- Twelve M10 screws of class 12.9 clamp a cast aluminium arm to a reducer, each with 48 kN. Their heads, 16 mm across, would sink into the casting, which yields at about 200 MPa. This part goes between.
- The screws stand on a circle of 108 mm, in 11 mm holes. The casting's machined floor round them is 146 mm across.
- An O-ring, 53 mm across, lies in the floor round the centre. Inside it the casting has open holes with grease behind them, and the part must close these.
- Grease is pumped in at the centre through an M6 port, which is then plugged.
- A cover lies 20 mm above the floor; the screw heads are 10 mm high.
- 120 a year.

A bare head bears on the ring between 16 and 11 mm, 106 mm², so 48 kN presses with 450 MPa, more than twice what the casting stands. A hard plate has to widen that footprint.

I take C45 plate of 4.76 mm. If the force spreads at 45 degrees, each footprint grows to 25.5 mm across, or 415 mm², and the pressure falls to 116 MPa. Neighbouring screws are 28 mm apart, so the footprints don't overlap. The outside is 132 mm, which holds nearly the whole footprint and still lies freely on the 146 mm floor.

The middle stays solid, so the disc presses on the O-ring and shuts the grease in. One M6 thread at the centre is the filling port. With the heads on top the stack is 15 mm high, under a cover at 20.

The shape is flat, so laser cutting makes everything but the thread.

The part in CadQuery (millimetres):

```python
"""Hub disc."""

import cadquery as cq

CLEARANCE = {3: 3.4, 4: 4.5, 5: 5.5, 6: 6.6, 8: 9, 10: 11, 16: 17.5}

DISC_T = 4.76
HUB_DISC_D = 132
J2_OUTPUT_SCREWS = {"size": 10, "pcd": 108, "count": 12}
INLET_PLUG = {"size": 6}

d = HUB_DISC_D
t = DISC_T
screws = J2_OUTPUT_SCREWS
hole = INLET_PLUG["size"]

disc = (
    cq.Workplane("XY")
    .circle(d / 2)
    .circle(hole / 2)
    .extrude(t)
    .faces(">Z")
    .workplane(origin=(0, 0, t))
    .polarArray(screws["pcd"] / 2, 0, 360, screws["count"])
    .hole(CLEARANCE[screws["size"]])
)

result = disc
```
